An emergency stop button has to sit sunk in the end of a cart, where a palm can strike it but a passing pallet can't. The piece that holds it stands upright between the flanges of a channel, 132 mm apart inside. Its front face lies 24 mm behind the inside of the channel's web, centred on an 80 mm opening in that web. The button needs a 22.5 mm hole; its barrel has 10 mm of thread behind the bezel, and the ring nut takes 5 of them. Design for a blow of 500 N on the button, in a dry, dusty hall. Sixty are made a year.

A flat plate welded to both flanges is enough. It is 132 mm high to reach from one to the other, and 90 mm wide, so it backs the whole 80 mm opening with 5 mm to spare on each side. The button's thread sets the thickness: with the nut on, exactly 5 mm remain for the plate.

Taken as simply supported, the plate bends by 500 x 132 / 4 = 16.5 N m under the blow. Across the hole 67.5 mm of width remain, which gives 59 MPa, well within S235. Outline and hole are laser-cut in one go, and the plate is painted together with the frame after welding.

The model, in FreeCAD:

```python
"""Button plate. Carries the caster end's stop button, sunk in the end beam."""

import FreeCAD as App
import Part
from FreeCAD import Vector

SKIRT_T = 5
BEAM_H = 150
BEAM_T = 9
BUTTON_HOLE = 22.5                                        # IEC 60947-5-1
BUTTON_PASS = 80

width = BUTTON_PASS + 10
height = BEAM_H - 2 * BEAM_T

plate = Part.makeBox(width, height, SKIRT_T, Vector(-width / 2, -height / 2, 0))
plate = plate.cut(Part.makeCylinder(BUTTON_HOLE / 2, SKIRT_T))

result = plate
Part.show(result)
```
